A small vial carriage slides sideways on two identical horizontal rods between the walls of a sheet-metal frame. Design the rod.

1. The walls' outer faces are 256 mm apart. Each wall is 1 mm thick, with a 5.8 mm clearance hole.
2. Inside each wall a plastic holder grips the rod over 2.8 mm, in a 4.94 mm bore that starts 0.5 mm from the wall.
3. Bronze bushes of 5.03 mm bore slide on the upper rod and put the carriage's whole weight on it. The lower rod only runs in an upright plastic slot, 5.2 mm wide.
4. The carriage weighs 5.8 N. Sag at mid span: 0.5 mm at most.
5. A hand on the carriage can load mid span with 82 N; the rod must stay straight.
6. If a holder loosens, the rod may not wander out. It must still come out for service.
7. It may stand out 3 mm beyond each wall.
8. 4 to 40 °C, damp air. 6,000 a year.

The bushes and holders settle the diameter: 5 mm leaves 0.03 mm to slide and gives 0.06 mm of grip. Over the 250 mm between grips, 5.8 N bends it by 0.31 mm.

The hand decides the material. 82 × 250 / 4 is 5.1 N·m, and over a section modulus of 12.3 mm³ that is 417 MPa. Soft stainless could stay bent; hardened 420 has ample margin and resists damp air. The rod is turned, hardened and then ground for the bushes.

It is 260.4 mm long, so 2.2 mm stands outside each wall. There a groove 0.65 mm wide and 3.2 mm across at its bottom takes an E-clip. The groove starts 1.3 mm from the end and stops 0.25 mm short of the wall, which leaves a little end play. Both clips come off for service. Chamfers of 0.4 mm lead the rod into the tight holders. Both ends are alike, so it cannot be fitted the wrong way round.

The model, in CadQuery:

```python
"""X rod, drawn along z; z = 0 is one end, 2.2 outside the wall's outer face. The holders grip it; its clips stand outside the side walls."""

import cadquery as cq

HALF_W = 128
ROD_D = 5
ROD_OVER = 2.2
ROD_END_PLAY = 0.25
ROD_CLIP = (3.2, 7)
CLIP_T = 0.6
ROD_GROOVE = ROD_OVER - ROD_END_PLAY - CLIP_T - 0.05


def groove(clip, start):
    """For an E-clip on the z axis."""
    return (
        cq.Workplane("XY", origin=(0, 0, start))
        .circle(clip[1] / 2)
        .circle(clip[0] / 2)
        .extrude(CLIP_T + 0.05)
    )


length = 2 * (HALF_W + ROD_OVER)
rod = cq.Workplane("XY").circle(ROD_D / 2).extrude(length).faces("|Z").edges().chamfer(0.4)
for start in (ROD_GROOVE, length - ROD_GROOVE - CLIP_T - 0.05):
    rod = rod.cut(groove(ROD_CLIP, start))

result = rod
```
